Joins a robot vacuum's blower to the exhaust slots in its curved rear wall. Datum: the end of the blower's spout, on its centre line, mm.
- Spout: 18 wide × 20 high outside, corners of radius 3, wall 1.5. The duct must stay on it without fasteners and leak little.
- Rear wall: 16.3 away at the centre, but only 14.5 at 25 to either side. Its slots cover 40 × 20.
- Hold a foam pad, 46.6 × 26.6 × 5, in front of the slots; it damps noise.
- The blower turns at 18,000 rpm; pass on as little of its vibration as possible.
- Warm, filtered air at up to 2,500 Pa.
- 300,000 a year.

A rigid duct would pass the blower's hum to the shell and need a clip, so this one is soft. It is injection moulded in TPE, with walls from about 1.6 mm at the ends to 3 mm at the throat and 3.4 mm above and below the funnel's wide end.

Its socket is 0.2 smaller than the spout and grips 2.8 mm of it. An inner step stops it on the spout's end; the bore there is 15.2 × 17.2, close to the spout's own 15 × 17, so the air meets no ledge.

The wall leaves 14.5 mm at the sides and the duct ends at 14.2 there. The funnel therefore opens steeply, from 2 to 8.4 mm, to nearly the full size of the foam. Beyond it is a seat of 46 × 26, 5.9 deep at the sides and 7.5 at the centre. The pad is 0.6 larger each way and stays in by its own squeeze, against a ledge about 1.5 wide.

A flat end would leak too much at the wall. Above and below the foam its gap would grow from 0.3 at the sides to 2.1 at the centre: about 165 mm² in all, against some 400 mm² of slots, and warm air would escape there into the body. The end therefore follows the wall's curve about 0.3 away, and reaches 16 at the centre and 14.2 at the sides. That leaves some 40 mm² (140 round × 0.3), a tenth of the slots, where a little air still escapes. The wall leans slightly, so the gap is 0.1 at the top and 0.4 at the bottom; the duct's own end doesn't lean, so that it fits either way up.

The core forms funnel and foam seat, and the cavity forms the spout's socket, so there are no slides. The two part along the duct's curved end.

The part in CadQuery (millimetres):

```python
"""Outlet duct. A soft funnel that is pushed on the fan's spout and holds the foam in front of the rear wall's slots; its own z is the air's way."""

import cadquery as cq

FAN_H = 20
SPOUT_W = 18


def oblong(size, inset=0.0, z=0.0, r=3.0):
    """The outline of a rectangle with corners of r, moved in by inset, at height z."""
    x, y = size[0] / 2 - r, size[1] / 2 - r
    r -= inset
    return (
        cq.Workplane("XY", origin=(0, 0, z))
        .moveTo(-x, -y - r)
        .lineTo(x, -y - r)
        .tangentArcPoint((x + r, -y), relative=False)
        .lineTo(x + r, y)
        .tangentArcPoint((x, y + r), relative=False)
        .lineTo(-x, y + r)
        .tangentArcPoint((-x - r, y), relative=False)
        .lineTo(-x - r, -y)
        .tangentArcPoint((-x, -y - r), relative=False)
        .close()
        .val()
    )


OUTLET_MOUTH = (46, 26)
SPOUT_X, END_R = 156, 172  # from the robot's upright axis to the spout's end, and to the duct's end, 0.3 short of the rear wall

spout, mouth = (SPOUT_W, FAN_H), OUTLET_MOUTH
end = cq.Workplane("XZ", origin=(0, 0, -SPOUT_X)).circle(END_R).extrude(20, both=True)  # the duct's end follows the wall's curve
outer = cq.Solid.makeLoft([oblong(spout, -1.6, -2.8), oblong(spout, -1.6, 1), oblong(mouth, -1.6, 7), oblong(mouth, -1.7, 16.5)], True)
inner = cq.Solid.makeLoft([oblong(spout, 0.1, -2.8), oblong(spout, 0.1, 0), oblong(spout, 1.4, 0.1), oblong(spout, 1.4, 2), oblong(mouth, 1.5, 8.4), oblong(mouth, 0, 8.5), oblong(mouth, -0.1, 16.5)], True)
duct = cq.Workplane(obj=outer).intersect(end).cut(cq.Workplane(obj=inner))

result = duct
```
